A small brushed motor needs its driving gear. The shaft is 1.0 mm across, plain and round, and ends 2.6 mm above the motor's front face. A fixed nose, 4 mm across, stands 0.8 mm high round it.

The gear drives a wheel of 31 teeth, module 0.3, 20 degrees, shifted by -0.55 and already thinned for play. The wheel's axis is 5.7 mm away, and its 1.0 mm face lies from 1.3 to 2.3 mm above the motor's front. In assembly the wheel comes down from above, onto teeth that already stand there.

Stalled, the motor gives 2.2 mN m; free, it turns at 23,000 rpm. The gear must hold on the shaft without glue or a flat. Greased, indoors. We need 100,000 a year.

Centres of 5.7 mm at module 0.3 make 38 teeth in the pair, so this gear has 7. So few would be undercut, hence a shift of +0.55, which also matches the wheel's. The tips are topped slightly to keep a land, at 2.94 mm across.

The load is only 2.2 / 1.05 = 2.1 N, so free-cutting brass is enough. It is turned from rod and hobbed.

Grip comes from the bore alone: 0.985 mm, with +0.007 allowed, on a 1.0 mm shaft. A drill doesn't hold that band, so the bore is broached. About 0.35 mm of brass remains under the tooth roots. A conical mouth, 1.3 mm wide, starts the press.

At 1.6 mm long it ends flush with the shaft, clears the nose by 0.2 and covers the whole wheel. The upper tooth ends are chamfered so that the wheel finds its mesh.

The model, in FreeCAD:

```python
"""Motor pinion. Z = 0 is its lower end, 1.0 mm above the motor's front face; +Z points away from the motor."""

import math
import FreeCAD as App
import Part
from FreeCAD import Vector

module = 0.3
shift, topping, pressure_angle, root_round = 0.55, 0.15, 20, 0.06
fast_pinion = 7
tooth_lead, tooth_lead_h = 0.4, 0.15  # the pinions' tooth ends are chamfered, for the next wheel to drop into mesh
motor_pinion_l = 1.6
motor_pinion_mouth = 1.3
motor_press = 0.015
motor_shaft_d = 1.0
motor_pinion_bore = motor_shaft_d - motor_press


def polar(r, angle):
    return Vector(r * math.cos(angle), r * math.sin(angle), 0)


def tip_d(teeth, shifted):
    """Outside diameter of a gear; pinions are topped to keep a land."""
    return module * (teeth + 2 + 2 * shifted - (2 * topping if shifted > 0 else 0))


def gear_outline(teeth, shifted, thinned=0.0):
    """Involute spur teeth with rounded roots, one of them on +X."""
    alpha = math.radians(pressure_angle)
    pitch_r = module * teeth / 2
    base_r, root_r, tip_r = pitch_r * math.cos(alpha), pitch_r - module * (1.25 - shifted), tip_d(teeth, shifted) / 2
    thickness = module * (math.pi / 2 + 2 * shifted * math.tan(alpha)) - thinned

    def half(r):
        roll = math.acos(min(base_r / r, 1))
        return thickness / (2 * pitch_r) + math.tan(alpha) - alpha - math.tan(roll) + roll

    radii = (base_r, (2 * base_r + tip_r) / 3, tip_r)
    foot_r, round_angle = math.sqrt(root_r * (root_r + 2 * root_round)), half(base_r) + math.asin(root_round / (root_r + root_round))
    round_middle = (half(base_r) + round_angle) / 2 - math.radians(135)  # direction from the root round's centre
    step = 2 * math.pi / teeth

    def flank(side):
        """One side of a tooth, from its tip to its root."""
        foot = polar(foot_r, side * half(base_r))
        middle = polar(root_r + root_round, side * round_angle) + polar(root_round, side * round_middle)
        return [
            Part.Arc(*[polar(r, side * half(r)) for r in radii]).toShape(),
            Part.LineSegment(polar(base_r, side * half(base_r)), foot).toShape(),
            Part.Arc(foot, middle, polar(root_r, side * round_angle)).toShape(),
        ]

    tip = Part.Arc(*[polar(tip_r, side * half(tip_r)) for side in (-1, 0, 1)]).toShape()
    root = Part.Arc(*[polar(root_r, a) for a in (round_angle, step / 2, step - round_angle)]).toShape()
    tooth = flank(-1)[::-1] + [tip] + flank(1) + [root]
    edges = [edge.rotated(Vector(0, 0, 0), Vector(0, 0, 1), k * 360 / teeth) for k in range(teeth) for edge in tooth]
    return Part.Face(Part.Wire(edges))


def pinion(teeth, length):
    """A pinion's teeth, chamfered at their upper end."""
    r = tip_d(teeth, shift) / 2
    gear = gear_outline(teeth, shift).extrude(Vector(0, 0, length))
    top_r = r - tooth_lead
    lead = Part.makeCone(top_r + length * tooth_lead / tooth_lead_h, top_r, length)
    return gear.common(lead).removeSplitter()


gear = pinion(fast_pinion, motor_pinion_l)
gear = gear.cut(Part.makeCylinder(motor_pinion_bore / 2, motor_pinion_l))
gear = gear.cut(Part.makeCone(motor_pinion_mouth / 2, 0, motor_pinion_mouth / 2))

result = gear
Part.show(result)
```
